A rider's palm rests on this piece for an hour at a time, on a flat bicycle handlebar. The bar end is a 22.2 mm tube. The grip has 116 mm of it, from a 32 mm collar at the inner end to the bar's tip, where a 28 mm end plug closes the tube. The brake lever swings in from the front and stops against the grip, so the front must stay within 16 mm of the bar's axis. Toward the rider there is free room.

The hand leans with up to 500 N and twists. Expect sweat, rain and sun. The same piece should fit both hands; 40,000 are needed yearly.

Comfort asks for a wide rest under the heel of the hand, and the lever asks for a slim front. The front half is therefore a plain 15 mm radius, while the rear grows into a wing. It reaches 15 mm from the axis at the inner end, 30 mm at 84 mm along, and 15.5 mm at the tip. Fingers still close round the inner part.

EPDM rubber stands sun and sweat. The bore is 21.6 mm, 0.6 mm under the bar, so the stretched rubber grips the bar, but too weakly to do without glue. Stretched by 2.8%, rubber with a modulus of about 5 MPa presses on the bar with 0.09 MPa at most. With the hand's 500 N added and a friction of 0.5, that holds about 7 N·m, and less when wet; 500 N at the wing's edge, 30 mm from the axis, turns the grip with 15 N·m. It is therefore glued to the bar over the whole bore, with an adhesive made for EPDM, which then carries only about 0.17 MPa in shear. The adhesive goes on the bar and in the bore, both cleaned of grease and mould release, and must stay wet until the grip is pushed home; nobody rides before it has set. A glued grip comes off only by cutting, so the brake lever goes on first, and changing it later costs a new grip. Whether the glued grip holds against a hard push on the wing is to be tested. The thinnest wall is about 4 mm.

It is moulded over a core pin that forms the bore right through. Top and bottom are mirror images, so one mould serves both hands.

CAD program (CadQuery, mm):

```python
"""Grip."""

import cadquery as cq

BAR_END = 182
RING_AT = 60
RING_WIDE = 6
GRIP_D, GRIP_BORE, GRIP_LENGTH = 30, 21.6, BAR_END - RING_AT - RING_WIDE
GRIP_WING = [(0, 15), (30, 15.5), (58, 21), (84, 30), (102, 26), (GRIP_LENGTH, 15.5)]  # along, reach to the rear


r = GRIP_D / 2
sections = []
for x, wing in GRIP_WING:
    section = (
        cq.Workplane("YZ", origin=(x, 0, 0))
        .moveTo(0, -r)
        .threePointArc((r, 0), (0, r))
        .spline(
            [(-0.707 * wing, 0.707 * r), (-wing, 0), (-0.707 * wing, -0.707 * r), (0, -r)],
            tangents=[(-1, 0), (1, 0)],
            scale=True,
            includeCurrent=True,
        )
        .close()
    )
    sections.append(section.val())

bore = cq.Workplane("YZ").circle(GRIP_BORE / 2).extrude(GRIP_LENGTH)  # glued to the 22.2 bar over its whole length

result = cq.Workplane(obj=cq.Solid.makeLoft(sections)).cut(bore, clean=False)
```
